Where the lead leaves a servo's case it needs sealing against drips and protecting from sharp bends and tugs. The lead is flat: three 1.2 mm wires side by side, 3.6 × 1.2 overall.

The opening is 5.4 × 2.6 mm in a wall 1.75 thick, but along one long edge only the outer 0.85 mm of the wall is there. Two housing parts close around it, so the grommet can be laid in before they meet. Behind the wall 3 mm is free. Outside there is open space, but the servo has to be tilted through a panel opening, so don't reach more than 8 mm out. Grease and oil will get on it. 100,000 are needed a year.

Nitrile rubber stands grease and oil, and it is soft enough to seal by being squeezed. The neck is moulded 5.7 × 2.9 mm, 0.3 mm larger each way than the opening. When the housings close, the rubber round the lead is compressed by 14 to 18%, which seals it and grips the wires. At the thin edge only the outer 0.85 mm of the neck is squeezed.

A flange inside and a collar outside, both 7 × 3.8 mm, overlap the wall by 0.6 to 0.8 mm on every side. Behind the thin edge the flange stands clear of the wall, so it bears on the other three sides. As long as the squeezed rubber holds the wires, a pull on the lead bears on the wall and not on the solder joints.

Outside, a sleeve tapers from 6.4 × 3.3 to 5.3 × 2.6 mm and ends 6.5 mm from the wall. It grows softer toward its tip, so the lead bends over a length and not at an edge.

The passage is a flat slot of the lead's overall size. It is formed by a blade between two mould halves that part along the lead.

CAD program (CadQuery, mm):

```python
"""Grommet. Along z from the case's outer face: flange inside, neck in the wall, collar and tapered sleeve outside."""

import cadquery as cq

EDGE = 0.2
BOTTOM_WALL = 1.75
WIRE_D, WIRE_PITCH = 1.2, 1.2
COLLAR, COLLAR_L, SLEEVE, SLEEVE_TIP, GROMMET_L = (7, 3.8), 1.5, (6.4, 3.3), (5.3, 2.6), 6.5
GROMMET_NECK = (5.7, 2.9)
FLANGE_L = 1


def grommet_section(size, z):
    return cq.Sketch().rect(*size).vertices().fillet(0.5).moved(cq.Location((0, 0, z)))


def lead_passage():
    """The flat lead's way through the grommet."""
    return (
        cq.Workplane("XY")
        .workplane(offset=-BOTTOM_WALL - FLANGE_L)
        .slot2D(2 * WIRE_PITCH + WIRE_D, WIRE_D)
        .extrude(FLANGE_L + BOTTOM_WALL + GROMMET_L)
    )


flange = cq.Workplane("XY").placeSketch(grommet_section(COLLAR, -BOTTOM_WALL)).extrude(-FLANGE_L)
neck = cq.Workplane("XY").placeSketch(grommet_section(GROMMET_NECK, 0)).extrude(-BOTTOM_WALL)
collar = cq.Workplane("XY").placeSketch(grommet_section(COLLAR, 0)).extrude(COLLAR_L)
sleeve = (
    cq.Workplane("XY")
    .placeSketch(grommet_section(SLEEVE, COLLAR_L), grommet_section(SLEEVE_TIP, GROMMET_L))
    .loft()
)

grommet = (
    flange.union(neck)
    .union(collar)
    .union(sleeve)
    .faces(">Z")
    .edges()
    .fillet(1.5 * EDGE)
    .cut(lead_passage())
)

result = grommet
```
